Behind the electronics of a gel imager, the upper back of the casing needs a cover that lets a fan blow out and keeps fingers off it; 600 a year, wiped with water and 70% ethanol, and shoved with up to 200 N. Taking the steel rear panel's outer face and the bench as datums, the casing's rim stands 23 mm in front of the panel, 379 mm wide and 529.5 mm high, its top corners rounded to 1.5 mm, and below 300 mm it slopes back to end 6 mm behind the panel at 283 mm. A 1.5 mm foam tape, squeezed to 1 mm, seals the rim; the panel has M3 nuts 130 mm each side of the centre at 315 mm and 45 mm each side at 495 mm, and a 76 mm fan opening with a 30 mm hub, centred at 440 mm.

This is a dish 28 mm deep that carries the casing's outline backward and ends level with its lower sides. The long edges of its two top corners are rounded to 1.5 mm like the casing's; at 8 mm they would let the casing's corners stand out 2.7 mm past them. The upright back edges, which they run into, are rounded to 1.5 mm too, since an 8 mm round can't turn so tight a corner. Inside, these four edges are rounded to 0.5 mm, which makes the corners 3.8 mm thick; at 5 mm they would be 5.7 mm thick and sink. The top back edge is rounded to 8 mm outside and 5 mm inside, because a shove over the upper screws passes through it to the rim. I mould it in ABS V0, 3 mm thick, and paint it; the sides taper by 1.5° so that it leaves the mould. Its front edge stops 1 mm short of the casing's rim, which squeezes the foam by a third. The tape can't bend flat round the top corners, so it is laid in three lengths, butted there.

The back wall would stand 3 mm off the panel. Pads at the four screws fill that gap, so that tightening doesn't bow the wall and a shove over a lower screw goes straight into the panel. One pad can then take the whole 200 N: on its 104 mm² that is 1.9 MPa, against some 40 MPa that ABS stands. Behind the upper two screws the panel is a free tongue of 1.5 mm steel, 110 mm wide and rooted 145 mm below them, with a second moment of area of 31 mm⁴: 3 x 210,000 x 31 / 145³ = 6 N bends it by 1 mm. A shove there moves the cover in until its rim squeezes the foam flat against the casing, which takes nearly all of it. Between the pads the wall bends under a hand. So 200 N is to be tested both over the upper screws and between the pads. The screw heads, 2.4 mm high, sink into 3 mm wells.

Twenty slots of 40 x 4 mm lie in front of the fan. They open 20 x 156.6 = 3,130 mm², against π/4 x (76² - 30²) = 3,830 mm² of fan, or 82%. Some of that lies over the hub or outside the fan's circle, so the airflow is to be tested. At 4 mm high they keep fingers out.

CAD program (CadQuery, mm):

```python
"""Rear cover. x runs backward, with the rear panel's outer face at x = 297; z runs up from the bench."""

from math import radians, tan
import cadquery as cq

M3_CLEAR = 3.4
DEPTH = 303
HALF = 190
TOP = 530
SKIN = 3
SEAM_X = 274
SEAM_KNEE = 300.5
SEAM_END = 283
SEAM_GAP = 1
PANEL_X = 297
FAN_Z = 440

COVER_SCREWS = [(s * y, z) for y, z in ((130, 315), (45, 495)) for s in (-1, 1)]


def tapered(half, x, draft):
    """A plan that is half wide at x and narrows toward the front by the draft."""
    at = lambda u: half - (x - u) * tan(radians(draft))
    return (
        cq.Workplane("XY", origin=(0, 0, -50))
        .polyline([(-100, -at(-100)), (400, -at(400)), (400, at(400)), (-100, at(-100))])
        .close()
        .extrude(650)
    )


def behind_seam(gap):
    """All that lies behind the housing's rear rim, less a gap."""
    return (
        cq.Workplane("XZ")
        .polyline([(SEAM_X, 600), (SEAM_X, SEAM_KNEE), (DEPTH, SEAM_END), (DEPTH, -50), (400, -50), (400, 600)])
        .close()
        .offset2D(-gap, "intersection")
        .extrude(250, both=True)
        .edges(cq.selectors.NearestToPointSelector((SEAM_X + gap, 0, SEAM_KNEE)))
        .fillet(17 - gap)
    )


def rear_body(inset=0):
    outline = (
        cq.Workplane("XZ")
        .polyline([(SEAM_X - 10, 250), (DEPTH, 250), (DEPTH, TOP - 1.2), (SEAM_X - 10, TOP - 0.3)])
        .close()
    )
    if inset:
        outline = outline.offset2D(-inset, "intersection")
    return (
        outline.extrude(200, both=True)
        .intersect(tapered(HALF - 0.5 - inset, SEAM_X, -1.5))
        .edges(cq.selectors.NearestToPointSelector((DEPTH, 0, TOP)))
        .fillet(8 - inset)
        # the sides' edges are rounded like the casing's
        .faces("<Y or >Y")
        .edges(cq.selectors.BoxSelector((SEAM_X, -250, 260), (400, 250, 600)))
        .fillet(max(1.5 - inset, 0.5))
    )


def cones(x, r1, r2):
    """Cones at the cover's screws, one skin long, that widen toward the back."""
    cone = cq.Solid.makeCone(r1, r2, SKIN)
    return (
        cq.Workplane("YZ", origin=(x, 0, 0))
        .pushPoints(COVER_SCREWS)
        .eachpoint(lambda loc: cone.moved(loc), useLocalCoordinates=True)
    )


part = rear_body().cut(rear_body(SKIN)).intersect(behind_seam(SEAM_GAP))
part = part.cut(
    cq.Workplane("XY", origin=(SEAM_X, 0, 200))
    .box(DEPTH + 1 - SEAM_X, 400, SEAM_END + 1.2 - 200, centered=(False, True, False))
)

# wells for the screw heads
part = part.union(cones(PANEL_X, 6, 7)).cut(cones(PANEL_X + SKIN, 3.6, 4))
part = part.cut(
    cq.Workplane("YZ", origin=(PANEL_X, 0, 0))
    .pushPoints(COVER_SCREWS)
    .circle(M3_CLEAR / 2)
    .extrude(SKIN)
)

# the fan's outlet
part = part.cut(
    cq.Workplane("YZ", origin=(DEPTH, 0, FAN_Z))
    .rarray(44, 8, 2, 10)
    .slot2D(40, 4)
    .extrude(-SKIN)
)

result = part
```
